A round cable chain comes down through a plate and ends below it. Its end must hang there securely, yet swivel freely about its own axis while the machine moves. Two identical pieces close round the chain's end from left and right. Design that piece; we need 80 a year.

Datum: the chain's axis and the plate's underside, depths downward. The end link has a collar of 42 diameter from 6.2 to 10.7 deep and another from 14.5 to 17.7. Between them its barrel is 38 in diameter. The plate has a 46 mm hole for the chain and two M3 threads, at (20, 19) and (-20, -19) seen from below. The chain can't be threaded through a closed ring, so the pair must come apart. The load is the chain's own weight and the gentle pull of four thin cables and an air tube. It runs dry, at room temperature.

The groove between the two collars is what can hold the chain without stopping it from turning. Each piece is half a block with a half bore, and a rib 3.2 thick runs in that groove. The rib lies 0.3 from either collar and 0.3 off the barrel, and the bore of 42.6 leaves the collars as much.

The rib could be milled from both ends, but with the bolt holes that takes three clampings, and too few are needed for a mould, so I print it in PA12, which also slides well on the chain.

The block is 28 x 60 x 20. Two M4 bolts run across both halves at 25.5 from the axis, which leaves 2 mm of wall to the bore. One M3 screw goes up through each half into the plate. Its hole is 3.8 wide, so the halves can be bolted shut round the chain first and still find both threads. The half's length leaves 4.7 mm outside the sunk screw head.

CAD program (build123d, mm):

```python
"""Anchor clamp. z = 0 lies on the plate's underside and z runs down from it, so DOWN in the code points up to the plate."""

from typing import NamedTuple
from build123d import *

DOWN = (0, 0, -1)
LEFT = (-1, 0, 0)
LINK_D = 42
LINK_PITCH = 13.5
LINK_COLLAR = 9.7
ANCHOR_L = 56
CLAMP_W = 60
CLAMP_H = 20
CLAMP_BOLT = 25.5
CLAMP_SCREW = (20, 19)
CLEARANCE = {2: 2.4, 2.5: 2.9, 3: 3.4, 4: 4.5, 5: 5.5, 6: 6.6}
COUNTERBORE = {2: 4.4, 2.5: 5, 3: 6, 4: 7.5}


class Holes(NamedTuple):
    """Like holes that start at spots and run one way."""

    spots: list
    along: tuple
    d: float
    depth: float
    through: bool = True
    tap: float = 0
    pitch: float = 0
    thread: float = 0
    ream: bool = False
    sink: float = 0
    seat: float = 0
    seat_depth: float = 0


def clearance(spots, along, size, thick, seat_depth=0):
    return Holes(spots, along, CLEARANCE[size], thick, seat=COUNTERBORE[size] if seat_depth else 0, seat_depth=seat_depth)


def drill(table):
    """Cuts a table of holes into the part that is being built."""
    for h in table.values():
        r = (h.tap or h.d) / 2
        rim = [(h.seat / 2, 0), (h.seat / 2, h.seat_depth), (r, h.seat_depth)] if h.seat else [(h.sink / 2, 0), (r, h.sink / 2 - r)] if h.sink else [(r, 0)]
        wall = [(r, h.thread), (h.d / 2, h.thread), (h.d / 2, h.depth)] if h.tap and h.thread < h.depth else [(r, h.depth)]
        point = (0, h.depth + (0 if h.through else 0.3 * h.d))
        tool = Solid.revolve(Face(Wire.make_polygon([(a, 0, b) for a, b in [(0, 0), *rim, *wall, point]])), 360, Axis.Z)
        with Locations(*[Plane(spot, z_dir=h.along) for spot in h.spots]):
            add(tool, mode=Mode.SUBTRACT)


def grid(xs, ys, zs):
    """Every point with one of these x, y and z."""
    xs, ys, zs = (v if isinstance(v, (tuple, list)) else [v] for v in (xs, ys, zs))
    return [(x, y, z) for x in xs for y in ys for z in zs]


def both(half):
    return (-half, half)


def slab(xs, ys, zs, mode=Mode.ADD):
    """A box between these limits."""
    with Locations((sum(xs) / 2, sum(ys) / 2, sum(zs) / 2)):
        Box(abs(xs[1] - xs[0]), abs(ys[1] - ys[0]), abs(zs[1] - zs[0]), mode=mode)


def span(xs, ys, r=0, mode=Mode.ADD):
    """A rectangle between these limits, in the open sketch."""
    with Locations((sum(xs) / 2, sum(ys) / 2)):
        w, h = abs(xs[1] - xs[0]), abs(ys[1] - ys[0])
        RectangleRounded(w, h, r, mode=mode) if r else Rectangle(w, h, mode=mode)


def corners(sketch, points):
    """The sketch's vertices that lie nearest to these points."""
    return [sketch.vertices().sort_by_distance((*p, 0))[0] for p in points]


def outline(*points):
    """A polygon of points (x, y) or (x, y, corner radius)."""
    with BuildSketch() as sketch:
        Polygon(*[p[:2] for p in points], align=None)
        for r in sorted({p[2] for p in points if len(p) > 2}):
            fillet(corners(sketch, [p[:2] for p in points if p[2:] == (r,)]), r)
    return sketch.sketch


def clamp_holes(length):
    return {"screw": clearance([(*CLAMP_SCREW, CLAMP_H)], DOWN, 3, CLAMP_H, 3.5)._replace(d=3.8, seat=6.6),
            "bolts": clearance(grid(length / 2, both(CLAMP_BOLT), CLAMP_H / 2), LEFT, 4, length / 2)}


length = ANCHOR_L

r, low, high = LINK_D / 2 + 0.3, LINK_COLLAR + 1.3, LINK_PITCH + 0.7
with BuildPart() as half:
    slab((0, length / 2), both(CLAMP_W / 2), (0, CLAMP_H))
    chamfer(half.edges().filter_by(Axis.X), 0.8)
    bore = outline((0, 0), (r, 0), (r, low), (r - 2, low), (r - 2, high), (r, high), (r, CLAMP_H), (0, CLAMP_H))
    revolve(Plane.XZ * bore, Axis.Z, mode=Mode.SUBTRACT)
    if length > ANCHOR_L:
        with BuildSketch(Plane.XY.offset(CLAMP_H)):
            span((LINK_D / 2 + 5, length / 2 - 3), both(13), 3)
        extrude(amount=2.5 - CLAMP_H, mode=Mode.SUBTRACT)
    drill(clamp_holes(length))

result = half.part
```
